Two halves of a vacuum flange clamp are hinged to each other by this part, which turns on a 3 mm hardened pin in each half. The pin centres are 9 mm apart. Around both pins runs a slot 4.4 mm wide, with its floor 3.6 mm inside the line of centres and its ends 7.5 mm beyond each pin. Nothing may stand more than 5 mm outside that line.

When the clamp is tight the pins pull apart with 2 kN; when it opens, the part swings by hand. It lives in room air, is wiped with alcohol and is baked at up to 150 °C. The yearly need is 1,500.

A flat bar with two holes does this job, so it is laser-cut from 4 mm sheet, which leaves 0.2 mm a side in the slot. A stamping die would not pay at 1,500 a year. The holes are 3.1 mm, smaller than the sheet is thick, so they are drilled after cutting.

The slot floor sets the width. At 6.5 mm, with round ends about each pin, the link clears the floor by 0.35 mm and keeps that gap as it swings open. That leaves 1.7 mm of metal on each side of a hole: 2 kN over 2 × 1.7 × 4 = 13.6 mm² is 147 MPa, and the pin bears on the hole with 2 kN / (3 × 4) = 167 MPa. Ordinary 304 yields at little over 200 MPa and would leave no room for the peak at the hole's edge. Aged 17-4PH is several times stronger and needs no coating.

The model, in FreeCAD:

```python
"""Link."""

import FreeCAD as App
import Part
from FreeCAD import Vector

HINGE_PIN_X = 4.5
EYE_HOLE_D = 3.1  # the link turns on the 3 mm pins
LINK_W = 6.5
LINK_T = 4

r = LINK_W / 2
z = -LINK_T / 2

slot = Part.Wire([
    Part.LineSegment(Vector(-HINGE_PIN_X, -r, z), Vector(HINGE_PIN_X, -r, z)).toShape(),
    Part.Arc(Vector(HINGE_PIN_X, -r, z), Vector(HINGE_PIN_X + r, 0, z), Vector(HINGE_PIN_X, r, z)).toShape(),
    Part.LineSegment(Vector(HINGE_PIN_X, r, z), Vector(-HINGE_PIN_X, r, z)).toShape(),
    Part.Arc(Vector(-HINGE_PIN_X, r, z), Vector(-HINGE_PIN_X - r, 0, z), Vector(-HINGE_PIN_X, -r, z)).toShape(),
])
link = Part.Face(slot).extrude(Vector(0, 0, LINK_T))

for x in (-HINGE_PIN_X, HINGE_PIN_X):
    link = link.cut(Part.makeCylinder(EYE_HOLE_D / 2, LINK_T + 2, Vector(x, 0, z - 1)))

result = link
Part.show(result)
```
